Can you do the gear on the motor's shaft? The motor turns at 14,500 rpm and stalls at 3.2 mN·m.

Datum: shaft axis, z 0 at the gear's lower end. The shaft is 1.5 mm, with a knurl 1.58 mm across from z 0.3 to 1.7 mm, and ends at z 2.3 mm. The gear is pressed on from the shaft's end.

It drives a 50-tooth nylon wheel at 9.0 mm centres: module 0.3, 20° pressure angle, profile shift −0.35, tip radius 7.71 mm, root radius 6.96 mm, face from z 0.3 to 1.4 mm. We need 5:1. The housing leaves a space 4.6 mm across and 2.8 mm high. 50,000 a year.

5:1 on a 50-tooth wheel means ten teeth. With so few, a profile shift of +0.35 thickens them and matches the wheel's −0.35, which keeps the 9.0 mm centres. The tips are 3.84 mm across, and 0.12 mm of clearance remains at the wheel's roots.

Between the 1.5 mm bore and the tooth roots there is only 0.42 mm of wall, and the knurl has to bite into it. Free-cutting brass takes that and machines cleanly. The blank is turned, drilled and parted from rod in one holding, then hobbed on its bore, so the teeth run true to the shaft.

The wheel needs just 1.1 mm of face. The pinion is 2.3 mm long so that it covers the whole knurl and ends flush with the shaft. A small countersink at the lower end starts it on the shaft.

The part in FreeCAD (millimetres):

```python
"""Pinion."""

import math

import FreeCAD as App
import Part
from FreeCAD import Vector

# motor to gear 1
MODULE = 0.3
PINION = 10
ANGLE = 20
SHIFT = 0.35
ADDENDUM = 1.05
CLEARANCE = 0.4
PINION_BACKLASH = -0.05
PINION_H = 2.3
PINION_BORE = 1.5
PINION_SINK_D = 1.8


def polar(radius, angle):
    return Vector(radius * math.cos(angle), radius * math.sin(angle), 0)


def teeth(count, shift, backlash):
    """Involute spur teeth; each gap ends in one full radius, tangent to both flanks. A tooth points along +x."""
    alpha, pitch, gap = math.radians(ANGLE), MODULE * count / 2, math.pi / count
    base, tip = pitch * math.cos(alpha), pitch + MODULE * (ADDENDUM + shift)
    root = pitch - MODULE * (ADDENDUM + CLEARANCE - shift)

    def lean(radius):
        return math.acos(min(base / radius, 1))

    def half(radius):
        return (math.pi / 2 + 2 * shift * math.tan(alpha) - backlash) / count + math.tan(alpha) - alpha - math.tan(lean(radius)) + lean(radius)

    def floor(radius):
        """How deep a root radius reaches that leaves the flanks here."""
        opening = gap - half(radius)
        return radius * (math.cos(lean(radius)) - math.sin(opening)) / math.cos(opening + lean(radius))

    form, high = root, tip
    while high - form > 1e-7:
        middle = (form + high) / 2
        form, high = (middle, high) if floor(middle) < root else (form, middle)
    radii = [form + (tip - form) * k / 6 for k in range(7)]
    flanks = []
    for side in (-1, 1):
        flank = Part.BSplineCurve()
        flank.interpolate(
            Points=[polar(r, side * half(r)) for r in radii],
            InitialTangent=polar(1, side * (half(form) - lean(form))),
            FinalTangent=polar(1, side * (half(tip) - lean(tip))),
        )
        flanks.append(flank.toShape())
    crest = Part.Arc(polar(tip, -half(tip)), Vector(tip, 0, 0), polar(tip, half(tip))).toShape()
    valley = Part.Arc(polar(form, half(form)), polar(root, gap), polar(form, 2 * gap - half(form))).toShape()
    tooth = [flanks[0], crest, flanks[1], valley]
    outline = [edge.rotated(Vector(0, 0, 0), Vector(0, 0, 1), k * 360 / count) for k in range(count) for edge in tooth]
    return Part.Face(Part.Wire(outline))


pinion = teeth(PINION, SHIFT, PINION_BACKLASH).extrude(Vector(0, 0, PINION_H))
# the knurl of the motor's shaft bites into it
pinion = pinion.cut(Part.makeCylinder(PINION_BORE / 2, PINION_H))
pinion = pinion.cut(Part.makeCone(PINION_SINK_D / 2, 0, PINION_SINK_D / 2))

result = pinion
Part.show(result)
```
